- Holds the tool bearing in a robot's wrist and seals round the turning tool flange.
- Datum: the wrist body's lower face, measured downward.
- The body is 114 mm across there, with six M4 threads on a 102 mm circle. Its rim has shallow flutes every 20°, starting in line with a thread and cut 0.6 mm deep with a 6 mm tool, that should carry on. Four are left out round a boss, midway between two threads, that stands 4 mm out of the rim.
- The bearing, 70 × 90 × 10, stands 8 mm out of the body and must be clamped.
- The flange is 75 mm across below the bearing and ends at 28 mm. A lip seal 75 × 90 × 8 runs on it.
- An O-ring 92 × 1.5 closes the joint with the body.
- A gauge for zeroing needs a reamed 4 mm hole in the lower face, 51 mm from the axis, under the middle of that boss.
- Load: 5 kg hung 175 mm from the bearing's middle.
- 400 rings a year.

Bearing, seal and O-ring all share one axis, so the ring is turned, from 6061-T6 bar. The load tilts the bearing with only 5 × 9.81 × 0.175 = 8.6 N m, which six M4 screws hold easily.

From the top, a 95.4 mm step takes the O-ring, then a 90 mm seat takes the bearing. Below it a shoulder, 3 mm thick, closes in to 85 mm and bears on the outer ring alone. The seal sits under that in its own 90 mm bore.

The seat is placed so that the ring touches the bearing while its face is still 0.2 mm off the body. The screws therefore clamp the bearing and not the joint, and the O-ring closes the gap.

That makes the ring 19.8 mm high, which leaves 8 mm of flange free below. The screw heads sink 5 mm into the lower face. Of the eighteen flutes, 0.6 mm deep, fourteen continue the body's and four fill the gap by its boss. A reamed 4 mm hole between two screws takes the gauge. The ring fits in six ways, and only the one with this hole under the boss is right.

The part in FreeCAD (millimetres):

```python
"""Wrist ring. The origin is the wrist's centre on the ring's axis, with z up; the wrist body's lower face lies at z = -96."""

import math
import FreeCAD as App
import Part
from FreeCAD import Vector

CLAMP = 0.2  # stays open under a ring that clamps a bearing
LEAD = 0.5
CLEARANCE = {3: 3.4, 4: 4.5, 5: 5.5, 6: 6.6, 8: 9, 10: 11, 12: 13.5}
COUNTERBORE = {3: 6.5, 4: 8, 5: 10, 6: 11, 8: 15, 10: 18, 12: 20}
CORD, CORD_SQUEEZED = 1.5, 1.15  # the O-ring's thickness, free and squeezed
WRIST_ZERO_PIN = 4
ZERO_DEPTH = 8


def polar(r, angle):
    return r * math.cos(math.radians(angle)), r * math.sin(math.radians(angle))


def circle_of(pcd, count, start=0):
    return [polar(pcd / 2, start + 360 * k / count) for k in range(count)]


def broken(profile):
    """A turned profile (radius, level) or (radius, level, chamfer), with its chamfers worked in."""
    points = []
    for k, p in enumerate(profile):
        if len(p) > 2:
            for q in (profile[k - 1], profile[(k + 1) % len(profile)]):
                share = p[2] / math.dist(p[:2], q[:2])
                points.append((p[0] + (q[0] - p[0]) * share, p[1] + (q[1] - p[1]) * share))
        else:
            points.append(p)
    return points


def spun(profile):
    """The solid of a profile (radius, level) about the z axis."""
    points = [Vector(r, 0, level) for r, level in broken(profile)]
    face = Part.Face(Part.makePolygon(points + points[:1]))
    return face.revolve(Vector(0, 0, 0), Vector(0, 0, 1), 360)


def holes(level, spots, size, depth):
    return [Part.makeCylinder(size / 2, depth, Vector(x, y, level)) for x, y in spots]


FLANGE_BEARING = (70, 90, 10)
FLANGE_SEAL = (75, 90, 8)
RING_R = 57
RING_SEAM = -96
RING_UNDER = -116
FLUTES, FLUTE_D, FLUTE_DEPTH = 18, 6, 0.6
BEARING_TOP = -94
RING_PCD = 102
FLUTE_SPOTS = circle_of(2 * (RING_R - FLUTE_DEPTH) + FLUTE_D, FLUTES)
BEARING_UNDER, SEAL_TOP, RING_FACE = BEARING_TOP - FLANGE_BEARING[2], RING_UNDER + FLANGE_SEAL[2] + 1, RING_SEAM - CLAMP
WRIST_CORD = 92  # bore of the O-ring that seals the grease room at the ring's seam
STEP_R = (WRIST_CORD + 2 * CORD + 0.4) / 2
STEP_FLOOR = RING_SEAM - CORD_SQUEEZED
WRIST_RING = [
    (FLANGE_SEAL[1] / 2, RING_UNDER, LEAD),
    (RING_R, RING_UNDER, 1.5),
    (RING_R, RING_FACE),
    (STEP_R, RING_FACE),
    (STEP_R, STEP_FLOOR),
    (FLANGE_BEARING[1] / 2, STEP_FLOOR, LEAD),
    (FLANGE_BEARING[1] / 2, BEARING_UNDER),
    (42.5, BEARING_UNDER),
    (42.5, SEAL_TOP),
    (FLANGE_SEAL[1] / 2, SEAL_TOP),
]
SCREW_SPOTS = circle_of(RING_PCD, 6)
WRIST_RING_HOLES = (
    holes(RING_UNDER, SCREW_SPOTS, CLEARANCE[4], RING_FACE - RING_UNDER)
    + holes(RING_UNDER, SCREW_SPOTS, COUNTERBORE[4], 5)
    + holes(RING_UNDER, FLUTE_SPOTS, FLUTE_D, RING_FACE - RING_UNDER)
    + holes(RING_UNDER, [(0, RING_PCD / 2)], WRIST_ZERO_PIN, ZERO_DEPTH)
)

result = spun(WRIST_RING).cut(WRIST_RING_HOLES)
Part.show(result)
```
